- Keeps the thrust bearing of a small ball screw in its housing when the screw pulls.
- Bearing: 26 mm outside, flush with the housing's face.
- Room: a round pocket of 40.5 mm over that face, 15 mm deep.
- Four M3 screws on a 34 mm circle at 45° pass through the housing into a gearmotor behind it.
- The screw arrives with its nut on, and the nut can't come off. Its flange is 29 mm across, with two flats 17 mm apart. The nut's 14 mm body comes within 1.5 mm of the bearing at the end of its stroke.
- Pull: up to 1,200 N, if the motor drives onto its upper stop.
- Needed: 120 a year, in a food dispenser, outside the food zone.

A plain ring can't go on: the nut's flange is 29 mm and the bearing only 26. So the opening has the flange's own shape, 29.6 by 17.6 mm, joined to a 22 mm hole. The retainer passes over the flange, and two arcs still lap the bearing's outer ring, by the full 2 mm over about 74° each, and tapering to nothing at about 95°. The 22 mm hole is also wider than the nut's body.

The flats of the opening run between the screws, which leaves 1.5 mm of metal inside each hole and 1.3 outside. The 1,200 N pull comes to 300 N a screw; whether the thin plate stays flat under it is to be tested.

Outside it is 40 mm, to drop into the pocket. Being flat, it is cut by laser from 1.52 mm 304 sheet and tumbled. There is nothing to bend or machine, and stainless needs no coating near food.

The model, in FreeCAD:

```python
"""Bearing retainer. Passes over the nut's flange.

Z = 79 is the housing's face. The plate lies under it, in the pocket, which opens towards -Z.
"""

import math

import FreeCAD as App
import Part
from FreeCAD import Vector

Z = Vector(0, 0, 1)
CLEAR = {2: 2.4, 2.5: 2.9, 3: 3.4, 4: 4.5, 5: 5.5, 6: 6.6, 8: 9, 10: 11}
SEAM = 0.3


def circle_of(centre, pcd, count, start=0.0):
    """Points evenly spaced on a bolt circle about Z; start counts from +X."""
    turns = [math.radians(start + 360 * k / count) for k in range(count)]
    return [centre + Vector(math.cos(t), math.sin(t), 0) * (pcd / 2) for t in turns]


NUT_FLANGE = (29, 4, 17)
THRUST_BEARING, THRUST_Z, RETAINER_D, RETAINER_T = ("3000", 10, 26, 12), 79, 40, 1.52
GEARMOTOR_PCD = 34

over = 1  # the cutters stand out of the plate on both sides
base = Vector(0, 0, THRUST_Z - RETAINER_T)
start = base - Z * over
depth = RETAINER_T + 2 * over


def nut_flange(play=0.0):
    # turned so that the cylinder's seam is cut away with the flats
    disc = Part.makeCylinder(NUT_FLANGE[0] / 2 + play, depth, start).rotated(Vector(0, 0, 0), Z, 90)
    length, width = 2 * NUT_FLANGE[0], NUT_FLANGE[2] + 2 * play
    flats = Part.makeBox(length, width, depth, start - Vector(length / 2, width / 2, 0))
    return disc.common(flats)


retainer = Part.makeCylinder(RETAINER_D / 2, RETAINER_T, base)
retainer = retainer.cut(Part.makeCylinder(THRUST_BEARING[2] / 2 - 2, depth, start))
retainer = retainer.cut(nut_flange(SEAM))
for p in circle_of(start, GEARMOTOR_PCD, 4, 45):
    retainer = retainer.cut(Part.makeCylinder(CLEAR[3] / 2, depth, p))

result = retainer.removeSplitter()
Part.show(result)
```
